Base plate for a small soldering head. Its back lies on a fixed flange and turns there by hand about an M5 pivot screw, which comes from behind and needs a thread at the plate. A second M5 screw, 40 mm toward the operator at the same height, passes through and locks the angle.

Datum is the pivot; "out" means toward the operator. On the front stand two parts with M3 threads facing back:
- a rail column, 16 to 46 out, from 49 below to 51 above; threads 36 out, 22 below and 31 above. It also holds the thread for the locking screw.
- a 6 mm drive plate on edge, centred 9 out; threads 43 and 12 below, 23 and 75 above. It carries the motor and belt that drive the iron up and down along the rail.

A motor's connector reaches 1.6 mm behind the column's seat, 41 to 48 out and 70 to 80 above. A jam loads the iron with 45 N, 73.5 mm ahead of the seat. 400 needed yearly.

Because the back slides over a flange, nothing may stand proud of it. All six M3 screws are therefore countersunk from behind, 6.8 mm across. A 3 mm plate takes that 1.7 mm cone and leaves a straight hole below it.

It is a flat aluminium piece, laser-cut, with the countersinks made in a jig and the whole anodised. The pivot hole is 6.4 mm, for an M5 nut pressed in from the front. The locking screw gets a plain 5.5 mm hole and pulls directly on the column. A jam's tilting load on the rail thus runs from the column through that screw to the flange, with the plate squeezed between. The 45 N thrust itself goes by the belt to the drive plate, whose four M3 screws bring it into this plate with about 11 N of shear each, which is little for an M3. The grip of the two M5 screws passes it on to the flange.

The outline is up to 58 mm wide where it backs the column. From 57 mm above the pivot it narrows to a neck, 2 to 20 mm out at its top. The motor's connector would otherwise strike the plate by 1.6 mm. The neck still reaches the drive plate's uppermost screw.

The model, in build123d:

```python
"""Head plate. Origin on the tilt axis; the top is cut back for the motor's lead."""

from collections import namedtuple
from build123d import *

FORE = (1, 0, 0)
UP = (0, 0, 1)
CUT = Mode.SUBTRACT
BASE = (Align.CENTER, Align.CENTER, Align.MIN)
PITCH = {2: 0.4, 3: 0.5, 4: 0.7, 5: 0.8, 6: 1, 8: 1.25, 12: 1, 16: 1}
CLEAR = {2: 2.4, 3: 3.4, 4: 4.5, 5: 5.5, 6: 6.4, 8: 8.5}
CLINCH_HOLE = {3: 4.2, 4: 5.4, 5: 6.4}
SINK_D = {CLEAR[3]: 6.8, CLEAR[4]: 9}  # for ISO 10642 M3 and M4
Bore = namedtuple("Bore", "kind d at way depth")
PLATE = 3
PIVOT_Y = -22
PIVOT_Z = 177
ARC_R = 40
HEAD_PLATE_Y, HEAD_Z = (-70, -12), (123, 273)
COLUMN_Z = (128, 228)
COLUMN_SCREWS = [(-58, z) for z in (155, 208)]
MOTOR_Y = -34
DRIVE_T = 6
DRIVE_BACK = MOTOR_Y + DRIVE_T
DRIVE_SCREW_ZS = (134, 165, 200, 252)
HEAD_PLATE_BORES = [Bore("sink", CLEAR[3], (0, y - PIVOT_Y, z - PIVOT_Z), FORE, PLATE)
                    for y, z in COLUMN_SCREWS + [(MOTOR_Y + DRIVE_T / 2, z) for z in DRIVE_SCREW_ZS]]


def at(point, axis=UP, x=None):
    """The place whose z runs along axis."""
    return Location(Plane(point, x_dir=x, z_dir=axis))


def rod(point, way, d, length, mode=Mode.ADD):
    with Locations(at(point, way)):
        Cylinder(d / 2, length, align=BASE, mode=mode)


def rounded_outline(*corners):
    """A polygon of (x, y, corner radius)."""
    with BuildSketch() as outline:
        Polygon(*[c[:2] for c in corners], align=None)
        for x, y, radius in corners:
            if radius:
                fillet(outline.vertices().sort_by_distance((x, y, 0))[0], radius)
    return outline.sketch


def pierce(spots, d):
    """Round holes in a sketch."""
    with Locations(*spots):
        Circle(d / 2, mode=CUT)


def machine(bores):
    for bore in bores:
        rod(bore.at, bore.way, bore.d, bore.depth, CUT)
        if bore.kind == "blind tap":
            rod(bore.at, bore.way, bore.d - PITCH[bore.d], bore.depth + 3 * PITCH[bore.d], CUT)
        if bore.kind == "sink":
            with Locations(at(bore.at, bore.way)):
                Cone(SINK_D[bore.d] / 2, bore.d / 2, (SINK_D[bore.d] - bore.d) / 2, align=BASE, mode=CUT)


(near, far), (low, top) = [y - PIVOT_Y for y in HEAD_PLATE_Y], [z - PIVOT_Z for z in HEAD_Z]
neck, shoulder = MOTOR_Y - 8 - PIVOT_Y, COLUMN_Z[1] + 6 - PIVOT_Z
with BuildPart() as plate:
    with BuildSketch(Plane.YZ):
        add(rounded_outline((near, low + 3, 6), (far, low + 3, 6), (far, 10, 20), (DRIVE_BACK + 4 - PIVOT_Y, top - 2, 5), (neck, top - 2, 5),
                            (neck, shoulder, 6), (near, shoulder, 6)))
        pierce([(0, 0)], CLINCH_HOLE[5])
        pierce([(-ARC_R, 0)], CLEAR[5])
    extrude(amount=PLATE)
    machine(HEAD_PLATE_BORES)

result = plate.part
```
